In each fork of a 2000 kg pallet truck, an arm swings down through 58° to raise the load. Two side pieces per arm join its hub to the roller bogie, 1200 pieces a year. With the arm folded and the hub's axis as datum, the bogie's pivot lies 140 mm aft and 2 mm up. The hub is a 32 mm round bar. The bogie pivots on a 16 mm pin in a flanged bush of 18 mm outside diameter with 11 mm under its flange.

A 20 mm thick web joins the hub and the two side pieces as far as 58 mm aft. The fork's top plate is 39 mm above the axis, the floor 35 mm below. The gap between bogie and fork wall allows 13 mm of thickness. The bogie pushes up with 4 kN on each piece at the start of the lift. Floors have 10 mm steps.

The piece is a short cantilever from the web to the bogie's pin. Just past the web the 4 kN acts at 82 mm, which makes 330 N m. A 10 mm plate about 45 mm deep there sees close to 100 MPa, comfortable for S355. It is laser-cut, because the outline costs nothing extra that way, and welded to hub and web.

The outline wraps three circles: R20.5 round the hub, R17 round the pin and R24 in between, 35 mm aft, where the bending is high. Its top stays 9 mm under the fork's plate. The lowest point, under the hub, is 14.5 mm above the floor and clears the steps.

The hub's hole is 32.3 mm, so the bar slides in for welding. The bush's hole is cut at 17 mm. In the welded arm it is bored in line with its partner and reamed to 18 mm, since welding heat would pull it out of true. It then keeps 8 mm of metal round it. Cut at 18 mm from the start, it would leave nothing to true up; 17 mm leaves 0.5 mm all round.

The model, in CadQuery:

```python
"""Arm cheek, with the arm folded.

y runs aft from the truck's nose and z up from the floor, so the hub's axis lies at y = 1185, z = 35. The plate's middle is at x = 0.
"""

import math
import cadquery as cq

ARM_PIVOT = (1185, 35)
BOGIE = (1325, 37)
SMALL_PIN = 16
HUB_D = 32
ARM_T = 10
BUSHES = {16: (18, 12, 24, 1), 20: (23, 11.5, 30, 1.5)}  # seat, length, flange, wall
BORE_STOCK = 1  # off the diameter of the bush's seat, which is bored and reamed in the welded arm


def lever(plane, eyes):
    """The outline that a band takes anticlockwise round circles (u, v, radius)."""
    runs = []
    for (u, v, r), (p, q, s) in zip(eyes, eyes[1:] + eyes[:1]):
        out = math.atan2(q - v, p - u) - math.acos((r - s) / math.hypot(p - u, q - v))
        c, d = math.cos(out), math.sin(out)
        runs.append(((u + r * c, v + r * d), (p + s * c, q + s * d)))
    band = plane.moveTo(*runs[0][0])
    for k, (start, end) in enumerate(runs):
        band = band.lineTo(*end).tangentArcPoint(runs[(k + 1) % len(runs)][0], relative=False)
    return band.close()


result = (
    lever(
        cq.Workplane("YZ"),
        [(*ARM_PIVOT, 20.5), (*BOGIE, 17), (ARM_PIVOT[0] + 35, ARM_PIVOT[1] + 6, 24)],
    )
    .moveTo(*ARM_PIVOT)
    .circle((HUB_D + 0.3) / 2)
    .moveTo(*BOGIE)
    .circle((BUSHES[SMALL_PIN][0] - BORE_STOCK) / 2)
    .extrude(ARM_T / 2, both=True)
)
```
